- Carries one levelling foot in each bottom corner of two steel frames, a lock stand and an electronics rack: eight per machine, 320 a year.
- Datum: the corner between two lines at right angles, from which the plate reaches inward.
- Stand: the inner faces of two 30 mm tubes lie on both lines. Rack: a beam lies on one line only, and the plate rests on a 1.5 mm floor sheet.
- Levelling foot: M10 stud, 35 mm from both lines, with a thin lock nut, 16 across flats, on top.
- Floor anchor, set by the site: M10, 57 mm from both lines.
- The same piece must fit left and right corners.
- Load: the heavier frame weighs an estimated 170 kg. On an uneven floor two feet carry it, 830 N each, upward.

Both the foot and the floor anchor have to find room on one small plate that hangs on the frame by its edges. It is laser cut from 6 mm S235, 70 mm square, and welded in; it is coated with the frame.

The middle hole is tapped M10 for the stud, and the lock nut secures it from above. The anchor's hole is 11 mm and lies 22 mm further in both ways, which leaves 7.5 mm of steel to the plate's edges. Both holes lie on the diagonal, so the plate fits any corner when it is turned.

The rack is the harder case, as only one edge is held by a beam. I leave out the help of the floor sheet. Between its 3 mm corner radii the edge is 64 mm long: 830 x 35/(64 x 6²/6) = 76 MPa, a third of the steel's yield point.

The part in build123d (millimetres):

```python
"""Foot plate; x and y count from its middle, z from its underside. The corner between the brief's two lines lies at x = y = -35."""

from build123d import *

CUT = Mode.SUBTRACT
WAY = {"+x": (1, 0, 0), "-x": (-1, 0, 0), "+y": (0, 1, 0), "-y": (0, -1, 0), "+z": (0, 0, 1), "-z": (0, 0, -1)}


def point(along, spot, level):
    u, v = spot
    return {"x": (level, u, v), "y": (u, level, v), "z": (u, v, level)}[along[-1]]


def middle(pair):
    return (pair[0] + pair[1]) / 2


def extent(pair):
    return pair[1] - pair[0]


CLEARANCE = {3: 3.4, 4: 4.5, 5: 5.5, 6: 6.6, 8: 9, 10: 11, 12: 13.5}
FOOT_PLATE, FOOT_PLATE_Z = 70, (22, 28)
FOOT_ANCHOR = (22, 22)


def span(size):
    return sorted(size) if isinstance(size, (tuple, list)) else (-size, size)


def across(along, reach):
    return Plane(point(along, (0, 0), span(reach)[0]), WAY["+y" if along == "x" else "+x"], WAY["-y" if along == "y" else "+" + along])


def pull(sketch, along, reach, mode):
    extrude(sketch, extent(span(reach)), dir=WAY["+" + along], mode=mode)


def block(x, y, z, r=0, along="z", mode=Mode.ADD):
    """An extruded rectangle, with corners of r."""
    u, v, reach = {"x": (y, z, x), "y": (x, z, y), "z": (x, y, z)}[along]
    pads(along, [(middle(span(u)), middle(span(v)))], (extent(span(u)) / 2, extent(span(v)) / 2), reach, r, mode)


def pads(along, spots, half, reach, r=0, mode=Mode.ADD):
    with BuildSketch(across(along, reach)) as outline:
        with Locations(*spots):
            RectangleRounded(2 * half[0], 2 * half[1], r) if r else Rectangle(2 * half[0], 2 * half[1])
    pull(outline.sketch, along, reach, mode)


def rods(along, spots, d, reach, mode=Mode.ADD):
    with BuildSketch(across(along, reach)) as outline:
        with Locations(*spots):
            Circle(d / 2)
    pull(outline.sketch, along, reach, mode)


def holes(along, spots, d, reach):
    rods(along, spots, d, reach, CUT)


def disc(d, z, mode=Mode.ADD):
    rods("z", [(0, 0)], d, z, mode)


def bore(d, z):
    disc(d, z, CUT)


with BuildPart() as plate:
    block(FOOT_PLATE / 2, FOOT_PLATE / 2, (0, extent(FOOT_PLATE_Z)), 3)
    holes("z", [FOOT_ANCHOR], CLEARANCE[10], 10)
    bore(10, 10)

result = plate.part
```
